This is the metal body of a driven wheel on a 5.4 t factory vehicle. It is carried by its reducer alone. Distances are from the wheel's mid-plane, positive towards the motor.

- A wheel maker casts a polyurethane tread on it, 90 mm wide, 200 mm inside and 250 mm outside.
- The reducer's output face is at -30 mm, with a 50 mm spigot 4 mm long and six M10 threads, 14.8 mm deep, on a 90 mm circle.
- The reducer's fixed body is 152 mm across and reaches from -15 to +55 mm. It must never touch the wheel.
- The wheel must come off from the side away from the motor, with the reducer left in place.
- Worst load 12 kN on the tread; peak torque 600 N m.
- Yearly need: 120.

Tread and reducer leave a ring between 152 and 200 mm for the rim. A cavity of 160 mm clears the fixed body by 4 mm all round and leaves a rim 20 mm thick under the tread.

The web lies outboard, against the output face at -30 mm. It is 15 mm thick, with a low boss that makes it 18 mm under the screw heads. An M10 × 30 screw then has 12 mm of thread in the reducer and stays clear of the bottom. A 50 mm recess, 5 mm deep, takes the spigot.

Torque passes by friction. Six class 10.9 screws at about 40 kN each, at a friction of 0.15 and a radius of 45 mm, hold 1.6 kN m against 600 N m. No key is needed, and six screws free the wheel.

Every surface but the screw holes is round, so the hub is turned from a sawn C45 billet and then drilled. At 120 a year, a casting pattern would not pay.

CAD program (build123d, mm):

```python
"""Wheel hub. It hangs on the reducer's taper roller bearings alone, and comes off by its six screws."""

import math
from build123d import *

WHEEL_WIDTH = 90
RIM_D = 200
HUB_WEB = 30
HUB_BOSS = 3
HUB_PILOT = 50
HUB_BOLT_R = 45
FREE_HOLE = {3: 3.4, 4: 4.5, 5: 5.5, 6: 6.6, 8: 9, 10: 11, 12: 13.5, 16: 17.5}
UP = (0, 0, 1)
DOWN = (0, 0, -1)
RIGHT = (1, 0, 0)
BACK = (0, 1, 0)
CUT = Mode.SUBTRACT
ON_BASE = (Align.CENTER, Align.CENTER, Align.MIN)


def aim(at, way):
    """A place at a point, with its z along a direction."""
    return Plane(at, x_dir=BACK if abs(way[0]) > 0.9 else RIGHT, z_dir=way).location


def polar(r, angles):
    angles = [(k + 0.5) * 360 / angles for k in range(angles)] if isinstance(angles, int) else angles
    return [(r * math.cos(math.radians(a)), r * math.sin(math.radians(a))) for a in angles]


def on(z, points):
    return [(x, y, z) for x, y in points]


def outline(*points, mode=Mode.ADD):
    turning = sum(a[0] * b[1] - a[1] * b[0] for a, b in zip(points, points[1:] + points[:1]))
    Polygon(*(points if turning > 0 else points[::-1]), align=None, mode=mode)


def rods(d, length, points, way=UP, mode=Mode.ADD):
    with Locations(*[aim(p, way) for p in points]):
        Cylinder(d / 2, length, align=ON_BASE, mode=mode)


def drill(d, depth, points, way=DOWN):
    rods(d, depth, points, way, CUT)


def turned(*profile, mode=Mode.ADD):
    """Revolves (r, z) points about z."""
    with BuildSketch(Plane.XZ) as section:
        outline(*profile)
    return revolve(section.sketch, Axis.Z, mode=mode)


r, w = RIM_D / 2, WHEEL_WIDTH / 2
end = -w - HUB_BOSS
with BuildPart() as part:
    turned((0, end), (60, end), (60 + HUB_BOSS, -w), (r - 1, -w), (r, 1 - w), (r, w - 1), (r - 1, w),
           (81, w), (80, w - 1), (80, -HUB_WEB), (HUB_PILOT / 2 + 0.5, -HUB_WEB), (HUB_PILOT / 2, -HUB_WEB - 0.5), (HUB_PILOT / 2, -HUB_WEB - 5), (0, -HUB_WEB - 5))
    drill(FREE_HOLE[10], -end - HUB_WEB, on(end, polar(HUB_BOLT_R, 6)), UP)

result = part.part
```
